A robot's turret turns about a vertical axis at up to 150°/s, and this piece ends its travel by running against rubber buffers on the fixed base. It hangs from the turret's flat underside, where two M8 threads go through a 12 mm floor on one radius, 86.5 and 101.5 mm from the axis. The buffers lie 6 to 31 mm below that face and 102.5 to 109.5 mm out along the radius, and each must touch the piece 10 mm to the side of the radius through the threads. The drive can push with 74 N·m; a round wall stands at 111 mm radius and a reducer flange at 57.5 mm, and 300 are needed a year.

The buffers set the width: two flat sides, 20 mm apart. Flat bar of 30 × 20 mm has them already, so the piece is S235 bar sawn to 32 mm, drilled in a jig and zinc plated.

The 30 mm lies along the radius, from 79 to 109 mm. That covers 6.5 of the buffer's 7 mm and leaves 1.5 mm between the outer corners and the wall. The 32 mm height reaches just past the buffer's lower edge.

The push is 74 / 0.106 = 700 N, centred 18.5 mm below the turret. It tips the block with 13 N·m about an edge 10 mm from the screws, so the two M8 share 1.3 kN, which is little for them. The blow of the turning arm comes on top and is to be tested. Two plain 9 mm holes go right through, 15 mm apart, so that 13 mm screw heads fit side by side on the lower face.

The model, in CadQuery:

```python
"""Waist dog, drawn upside down: z = 0 is the face against the turret, and x lies along the radius, with its zero 94 mm from the turret's axis."""

import cadquery as cq

CLEAR = {2: 2.4, 3: 3.4, 4: 4.5, 8: 9}
DOG_SIZE = (30, 20, 32)
DOG_SCREWS = 15

dog = (
    cq.Workplane("XY")
    .box(*DOG_SIZE, centered=(True, True, False))
    .faces(">Z")
    .workplane()
    .polarArray(DOG_SCREWS / 2, 0, 360, 2)
    .hole(CLEAR[8])
)

result = dog
```
